A therapist steers a wheeled walking trainer, about 210 kg with its patient, from behind. Design the handle at the side of its column.

The datum is the lower of two 30.5 mm bores, at the outer face of a hollow steel upright.

- The second bore is 286 mm higher.
- The upright's far wall is 44 mm inside the outer face. It has a hole for an M8 screw on each bore's axis.
- A 1.2 mm cover lies on the outer face, and its back is 66 mm behind the bores.
- The hand hold is to be about 300 mm behind the bores, with room for fingers everywhere.
- Allow 300 N at the hand hold in any direction.
- Hospital interior, wiped down often. 200 a year.

One bent tube makes the whole loop: out of the upright, back, up, and in again. The bores set its outside at 30 mm, and S235 with a 2 mm wall suffices. The worst pull is sideways: 300 N x 0.304 m = 91 N m. Even if one end took it all, over a section modulus of 1,155 mm³ that is 79 MPa.

Both ends run 44 mm in, to the far wall, so each is held at two places. They stay open, which leaves room for a threaded plug to take the M8 screw.

All four bends have a 50 mm radius, so one bending die does them. The first starts 7 mm outside the face, and everything within the upright is straight. The side runs stand 57 mm out on their centre line, which leaves 41 mm for fingers over the cover. Powder coating makes the surface easy to wipe.

CAD program (CadQuery, mm):

```python
"""Push handle. The origin is the centre of its lower end, 44 mm inside the datum; X runs to the rear, Y into the upright, Z up."""

import cadquery as cq

MAST_W = 50
MAST_WALL = 6
MAST_Y = 68
MAST_IN = MAST_Y - MAST_W / 2
SEAM_X = 8
HANDLE_D, HANDLE_WALL, HANDLE_BEND, HANDLE_Y, HANDLE_REAR, HANDLE_Z = 30, 2, 50, -150, 312, (1078, 1364)


def round_tube(points, d, wall, bend):
    """Tube bent through corner points."""
    path = cq.Wire.makePolygon([cq.Vector(*p) for p in points]).fillet(bend)
    start = cq.Plane(origin=points[0], normal=cq.Vector(*points[1]) - cq.Vector(*points[0]))
    return cq.Workplane(start).circle(d / 2).circle(d / 2 - wall).sweep(cq.Workplane(obj=path))


HANDLE_ROOT = -MAST_IN - MAST_WALL
HANDLE_PATH = [(x, y, z) for z, way in ((0, 1), (HANDLE_Z[1] - HANDLE_Z[0], -1)) for x, y in [(0, 0), (0, HANDLE_Y - HANDLE_ROOT), (HANDLE_REAR - SEAM_X, HANDLE_Y - HANDLE_ROOT)][::way]]


def make_push_handle():
    return round_tube(HANDLE_PATH, HANDLE_D, HANDLE_WALL, HANDLE_BEND)


result = make_push_handle()
```
